In a tracked vehicle, each track pulls backward on a sprocket that overhangs the hull's side. Two ties join the left and right drive mountings so that these pulls work against each other.

- Each tie spans 500 mm between the inner faces of two 8 mm steel doubler plates.
- The ties stand 88 mm above and 88 mm below the sprockets' axis. Both gearboxes lie between them.
- Driving forward, each track pulls straight back with up to 2,130 N, 105 mm outside the hull's face. The two ties share the bending moment. In reverse the same pull points back and down, at about 50 degrees.
- They become part of a steel hull that is powder coated and cured after welding.
- Yearly need: 200.

Driving forward, the moment is 2,130 x 105 = 224 N·m and bends the ties forward and back. A rectangular tube laid flat suits that: 50 mm along the vehicle, 25 mm high, with a 2 mm wall. Two have a section modulus of about 6,700 mm³, so the stress is near 33 MPa. In reverse, the downward part of the pull only pushes one tie and stretches the other, with under 1,000 N each. The low height also leaves more room for the gearboxes between them.

S355 tube is sawn square to 500 mm and welded to the doublers at both ends. It needs no end fittings.

Welding closes the tube, and the air inside expands with the heat of welding and curing. A 4 mm hole in the middle of the top wall lets it out.

The model, in OpenSCAD:

```openscad
// Drive tie. Rectangular tube laid flat between the doublers, so that the tracks' pulls on the overhung sprockets balance

$fn = 96;

SHEET = 2;
HULL_Y = 260;
INNER_Y = HULL_Y - SHEET;
TUBE_WALL = 2;
DOUBLER_T = 8;
DRIVE_TIE = [50, 25];
VENT_HOLE = 4;
eps = 0.01;

module rounded_rectangle(width, height, radius) {
    offset(r = radius)
        square([width - 2 * radius, height - 2 * radius], center = true);
}

module box_section(width, height, wall) {
    difference() {
        rounded_rectangle(width, height, 2 * wall);
        rounded_rectangle(width - 2 * wall, height - 2 * wall, wall);
    }
}

difference() {
    rotate([90, 0, 0])
        linear_extrude(height = 2 * (INNER_Y - DOUBLER_T), center = true)
            box_section(DRIVE_TIE[0], DRIVE_TIE[1], TUBE_WALL);
    translate([0, 0, DRIVE_TIE[1] / 2 - TUBE_WALL - eps])
        cylinder(h = TUBE_WALL + 2 * eps, d = VENT_HOLE);
}
```
